- Carries a 130 g ultraviolet flame scanner on a hot burner pipe and lets it see two burners at once. One per unit, 100 units a year.
- Distances are from the burner pipe's upright axis, along the part's level axis.
- The pipe: 114.3 mm outside, bore 102.3 mm, with a 25 mm hole; wall at up to an estimated 430 °C.
- Burner mouths: 19 mm beyond the axis, and 19 mm to either side of the part's line.
- Scanner: union nut G1/2, socket 15 mm deep, drawn on to a washer 13 × 18 × 2 mm. Its window lies 141 mm out.
- Dry air to keep dust off the window comes from above, through a fitting with an R1/8 thread 7 mm long, 115 mm out.
- A sheet-metal heat shield hangs on the part 65 to 66 mm out, by a slot 28.3 mm wide.
- Keep the pipe's heat from the scanner. Silica dust and steam inside.

The scanner looks down a long tube at two points 19 mm off its line, so the bore decides the view. From one edge of the window past the opposite edge of the tube's inner end, a 13 mm bore sees about 16 mm to the side at the burners. With the inner 56 mm opened to 19 mm it sees 21 mm, which takes in the middle of both mouths. At the window it stays at 13 mm, to match the washer.

Heat must cross a waist 34 mm long and 22 mm across. Round the 19 mm bore that leaves a 1.5 mm wall and 97 mm² of metal, against 332 mm² at the full 28 mm. 316L conducts poorly, which helps, and it welds to the pipe.

The body is 28 mm across where the shield hangs. A 24.5 mm spigot enters the pipe's hole, and a shoulder sets the depth.

The air port opens into the bore just behind the scanner's thread, so air flows away from the window. There is 7.5 mm of wall for the 7 mm fitting, which stays out of the view.

The tube is turned from bar; only the port is milled.

The part in FreeCAD (millimetres):

```python
"""Sight tube. It looks between the two burners and takes in both mouths. Dry air enters before the scanner's window and sweeps the bore
against the dust; the thin waist keeps the pipe's heat back.
z = 0 is the face behind the scanner's thread, 125 mm out from the pipe's axis; z points out to the scanner, and y up."""

import FreeCAD as App
import Part
from FreeCAD import Vector

G1_8, G1_2 = (9.73, 0.907), (20.96, 1.814)  # ISO 228
RELIEF = {G1_2: (18, 4)}  # behind a male thread: diameter, width
DRILL_POINT, LEAD_IN, EDGE = 0.3, 0.3, 0.5  # length of a 118 degree point in diameters; chamfers of holes and of outer edges
PIPE_D = 114.3
PIPE_R = PIPE_D / 2
SOCKET_PLAY = 0.5
BOSS_IN = 49
BRANCH_HOLE, BRANCH_D = 25, 28  # diameters of the pipe's hole and of the tube's body
SIGHT_OUT, SIGHT_BORE, SIGHT_FLARE, SIGHT_NIPPLE = 125, 13, 19, 14
SIGHT_PORT_Z = -10
SIGHT_PORT_TAP = 12
WAIST_D, WAIST_FROM, WAIST_TO = 22, 20, 54  # the sight tube's heat break, behind its face


def turned(*profile):
    """A profile of (radius, z), revolved about z."""
    points = [Vector(r, 0, z) for r, z in profile]
    half = Part.Face(Part.makePolygon(points + points[:1]))
    return half.revolve(Vector(0, 0, 0), Vector(0, 0, 1), 360)


# The boss's face lies at z = 0; its shoulder sits on the pipe and its spigot in the hole.
boss = BRANCH_D / 2
spigot, tip = (BRANCH_HOLE - SOCKET_PLAY) / 2, BOSS_IN - SIGHT_OUT
shoulder = PIPE_R - SIGHT_OUT
neck, wide = RELIEF[G1_2]
crest, lead = G1_2[0] / 2, round(0.8 * G1_2[1], 1)

tube = turned(
    (SIGHT_FLARE / 2, tip),
    (spigot - EDGE, tip),
    (spigot, tip + EDGE),
    (spigot, shoulder),
    (boss, shoulder),
    # the waist
    (boss, -WAIST_TO),
    (WAIST_D / 2, -WAIST_TO),
    (WAIST_D / 2, -WAIST_FROM),
    (boss, -WAIST_FROM),
    (boss, -EDGE),
    (boss - EDGE, 0),
    # the male thread, with its relief and its chamfer
    (neck / 2, 0),
    (neck / 2, wide),
    (crest, wide),
    (crest, SIGHT_NIPPLE - lead),
    (crest - lead, SIGHT_NIPPLE),
    # the bore, and the flare that ends in the drill's point
    (SIGHT_BORE / 2, SIGHT_NIPPLE),
    (SIGHT_BORE / 2, -WAIST_FROM + DRILL_POINT * (SIGHT_FLARE - SIGHT_BORE)),
    (SIGHT_FLARE / 2, -WAIST_FROM),
)

# The tapped air port opens into the bore.
port_r = G1_8[0] / 2
port = turned(
    (0, -SIGHT_PORT_TAP),
    (port_r, -SIGHT_PORT_TAP),
    (port_r, -LEAD_IN),
    (port_r + LEAD_IN, 0),
    (0, 0),
)
port.rotate(Vector(0, 0, 0), Vector(1, 0, 0), -90)
port.translate(Vector(0, BRANCH_D / 2, SIGHT_PORT_Z))

result = tube.cut(port).removeSplitter()
Part.show(result)
```
